Please design the lid that shuts the underside of a small servo and stops its insides from dropping out when it is shaken. Zero height is the floor; x runs from mid-length.

It meets a 40.9 × 20.0 mm body at z 5.5, which has a rebate 0.5 mm in from the outside and 0.7 mm deep. Four 2 mm screws on 35.6 × 15 mm pass up through it; their 3.4 mm heads fill z 0 to 1.3.

Above it hang a 17 mm motor at x −10.2, rear face z 3.5, with a 4.9 mm boss and two solder tags at y ±5.5 reaching z 2.2, and a circuit board 19.4 × 17.4 mm centred on x 9.4, underside z 10.2. Only the outer 1.2 mm of the board's long edges may be touched. At x 2.8 and 13.8 the body has ledges over these edges, at z 11, and below them ribs that grip the board and stand in to y ±8.65 from z 9.2 up.

A soft grommet, neck 5.4 × 2.8 mm, sits in the +x wall at z 6.1. Drips must stay out. Volume is 100,000 a year.

A shallow tray does this, moulded in PA6-GF30 with a 1.1 mm floor at z 0.8 to 1.9. That leaves 0.3 mm under the motor's tags.

Two curved ribs rise to z 3.25 under the motor's rear face. They sit on the x sides, away from the tags, and leave 0.25 mm so that the lid closes on its seam and not on the motor. Four taller ribs reach up to 0.1 mm below the board. They are gusseted and tied to the long walls, and their tips touch only the outer strip that is free of parts.

A tongue 0.5 mm thick and 0.7 mm high enters the body's rebate with 0.1 mm of play, which gives drips a stepped path. The screws run through corner posts, and their heads bear in recesses at z 1.3. The lower part of the grommet's notch is cut 0.2 mm a side smaller than the neck, so closing the seam squeezes it. The walls curve in over the last 3 mm.

The model, in build123d:

```python
"""Bottom cover."""

import math
from functools import cache
from build123d import *

LENGTH = 40.7
WIDTH = 19.8
CORNER_R = 1.1
WALL = 1.1
DRAFT = 0.5
BASE_Z = 0.8
LOW_SEAM_Z = 5.5
HIGH_SEAM_Z = 27.5
LIP_PLAY = 0.1
END_FLOAT = 0.25  # for all that is shut in between two mouldings
OUTPUT_X = 10.0
OUTPUT_CENTRES, MOTOR_CENTRES = 11.2, 9.0  # from the middle gear's axis to the output's and to the motor's
MIDDLE_X = OUTPUT_X - OUTPUT_CENTRES
MOTOR_X = MIDDLE_X - MOTOR_CENTRES
SCREW_PITCH = 35.6, 15.0
SCREW_HEAD_H = 1.3
SCREW_HOLE_D = 2.2
POST_R = 1.9
BASE_R, BASE_ROUND_H = 3.7, 3.0  # the walls curve in toward the base
HEAD_RECESS_R = 1.9
TONGUE_H, SKIRT_T = 0.7, 0.5
CRADLE_R, CRADLE_T, CRADLE_W = 6.5, 0.8, 5.0  # ribs that keep the motor from backing out
DECK_Z = 24.6
LEAD_IN = 0.3
BUSH_H = 1.4
BUSH_FLOOR = 0.8
BUSH_PROUD = 0.1
DECK_BUSH_Z = DECK_Z + BUSH_PROUD - BUSH_H
BREAK = 0.1
MOTOR_D = 17.0
MOTOR_L = 19.0
MOTOR_Z = DECK_BUSH_Z - BUSH_FLOOR  # its front face
BOARD_X = 9.4
BOARD_Z = 10.2
LEDGE_XS = (-6.6, 4.4)
LEDGE_T = 0.9
PROP_YS, PROP_GAP = (4.9, 7.5, 8.5), 0.1  # the cover's ribs under it: foot, tip and back
LEAD_Z = 6.1
GROMMET_NECK, GROMMET_R = (5.4, 2.8), 0.4
GROMMET_SQUEEZE = 0.4  # the notch is smaller than the neck, which so seals and grips the lead
SLOPE = math.tan(math.radians(DRAFT))
SCREWS = [(i * SCREW_PITCH[0] / 2, j * SCREW_PITCH[1] / 2) for i in (-1, 1) for j in (-1, 1)]
HOLE_WAIST_Z = (LOW_SEAM_Z + HIGH_SEAM_Z) / 2  # halfway up the body, where LENGTH and WIDTH hold
GROMMET_X = LENGTH / 2 + (HOLE_WAIST_Z - LOW_SEAM_Z) * SLOPE  # the end wall's outer face


def level(z):
    return Plane.XY.offset(z)


def case_size(z, inset=0.0):
    """Length and width of the case at a height: it is widest at the lower seam and drafts away from it."""
    less = (abs(z - LOW_SEAM_Z) - (HOLE_WAIST_Z - LOW_SEAM_Z)) * SLOPE + inset
    return LENGTH - 2 * less, WIDTH - 2 * less


def case_outline(z, inset=0.0):
    with BuildSketch(level(z)) as outline:
        RectangleRounded(*case_size(z, inset), max(CORNER_R - inset, 0.4))
    return outline.sketch


def post_outline(z, r=POST_R):
    """Four corner blocks, rounded to r about the case screws, which run out past the walls."""
    with BuildSketch(level(z)) as outline:
        with Locations(*[(x + math.copysign(r, x), y + math.copysign(r, y)) for x, y in SCREWS]):
            RectangleRounded(4 * r, 4 * r, r)
    return outline.sketch


def turned(profile):
    """A half section, as (diameter, height) corners, ready to revolve about z."""
    with BuildSketch(Plane.XZ) as section:
        with BuildLine():
            Polyline(*[(d / 2, z) for d, z in profile], close=True)
        make_face()
    return section.sketch


def drafted(d, z0, z1, closing=True):
    """The half section of a boss or core pin of diameter d at z0, which narrows or widens by the draft on its way to z1."""
    return turned([(0, z0), (d, z0), (d + (-2 if closing else 2) * abs(z1 - z0) * SLOPE, z1), (0, z1)])


def drafted_prism(outline, height, closing=True):
    """An extrusion whose sides close or open by the draft as they leave the outline."""
    neutral = Plane(origin=(0, 0, outline.vertices()[0].Z), z_dir=(0, 0, height))
    with BuildPart() as prisms:
        for face in outline.faces():
            with BuildPart() as prism:
                extrude(face, abs(height), dir=neutral.z_dir)
                draft(prism.faces().filter_by(lambda side: side.bounding_box().size.Z > abs(height) / 2), neutral, DRAFT if closing else -DRAFT)
    return prisms.part


def round_body(section):
    with BuildPart() as body:
        revolve(section, Axis.Z)
    return body.part


def grommet_notch():
    with BuildSketch(Plane.YZ.offset(GROMMET_X + 1)) as notch:
        with Locations((0, LEAD_Z)):
            RectangleRounded(*[size - GROMMET_SQUEEZE for size in GROMMET_NECK], GROMMET_R)
    return notch.sketch


def ledge_outline(z, inner_y, outer_y):
    """Four ribs at the long walls."""
    with BuildSketch(level(z)) as outline:
        with Locations(*[(BOARD_X + x, 0) for x in LEDGE_XS]), GridLocations(0, inner_y + outer_y, 1, 2):
            Rectangle(LEDGE_T, outer_y - inner_y)
    return outline.sketch


def across(half):
    """A prism along the case, from the +y half of its section as (y, z) corners; both ends of that lie on y = 0."""
    with BuildPart() as prism:
        with BuildSketch(Plane.YZ):
            with BuildLine():
                Polyline(*half, *[(-y, z) for y, z in half[-2::-1]])
            make_face()
        extrude(amount=LENGTH, both=True)
    return prism.part


def tray(inset):
    """The bottom cover's outside, or with an inset its inside: curved in at the base, drafted above."""
    round_z, drops = BASE_Z + BASE_ROUND_H, [(BASE_ROUND_H - inset) * k / 4 for k in range(5)]
    with BuildPart() as body:
        loft([case_outline(LOW_SEAM_Z, inset), case_outline(round_z, inset)])
        loft([case_outline(round_z - drop, BASE_R - math.sqrt((BASE_R - inset) ** 2 - drop ** 2)) for drop in drops])
    return body.part


@cache
def bottom_cover_skin():
    with BuildPart() as skin:
        add(tray(0))
        # corner recesses for the screw heads
        extrude(post_outline(BASE_Z, HEAD_RECESS_R), SCREW_HEAD_H - BASE_Z, mode=Mode.SUBTRACT)
    return skin.part


@cache
def make_bottom_cover():
    floor, motor_end = BASE_Z + WALL, MOTOR_Z - MOTOR_L
    with BuildPart() as cover:
        add(bottom_cover_skin())
        # tongue and the tray's inside
        extrude(case_outline(LOW_SEAM_Z, SKIRT_T + LIP_PLAY), TONGUE_H)
        extrude(case_outline(LOW_SEAM_Z, WALL), TONGUE_H, mode=Mode.SUBTRACT)
        add(tray(WALL), mode=Mode.SUBTRACT)
        # screw posts
        with BuildPart():
            add(drafted_prism(post_outline(LOW_SEAM_Z + TONGUE_H), floor - LOW_SEAM_Z - TONGUE_H, closing=False))
            with BuildPart(mode=Mode.INTERSECT):
                add(tray(WALL * 0.75))
                extrude(case_outline(LOW_SEAM_Z, SKIRT_T + LIP_PLAY), TONGUE_H)
        # gusseted ribs that keep the board up under its ledges, tied to the walls
        with BuildPart():
            (foot, tip, back), top, in_wall = PROP_YS, BOARD_Z - PROP_GAP, WIDTH / 2 - WALL * 0.75
            add(drafted_prism(ledge_outline(top, foot, in_wall), floor - top, closing=False))
            add(across([(0, LOW_SEAM_Z - 1), (foot - LEAD_IN, LOW_SEAM_Z - 1), (tip, top), (0, top)]), mode=Mode.SUBTRACT)
            add(across([(0, floor), (WIDTH, floor), (WIDTH, LOW_SEAM_Z), (back + BREAK, LOW_SEAM_Z), (back, top - LEAD_IN), (back - LEAD_IN, top), (0, top)]), mode=Mode.INTERSECT)
        # ribs under the motor's end cap
        with BuildSketch(level(floor)):
            with Locations((MOTOR_X, 0)):
                Circle(CRADLE_R)
                Circle(CRADLE_R - CRADLE_T, mode=Mode.SUBTRACT)
                Rectangle(MOTOR_D, CRADLE_W, mode=Mode.INTERSECT)
        extrude(amount=motor_end - END_FLOAT - floor)
        with Locations(*SCREWS):
            add(round_body(drafted(SCREW_HOLE_D, SCREW_HEAD_H, LOW_SEAM_Z + TONGUE_H, closing=False)), mode=Mode.SUBTRACT)
        extrude(grommet_notch(), -2 * WALL - 1, mode=Mode.SUBTRACT)
    return cover.part


result = make_bottom_cover()
```
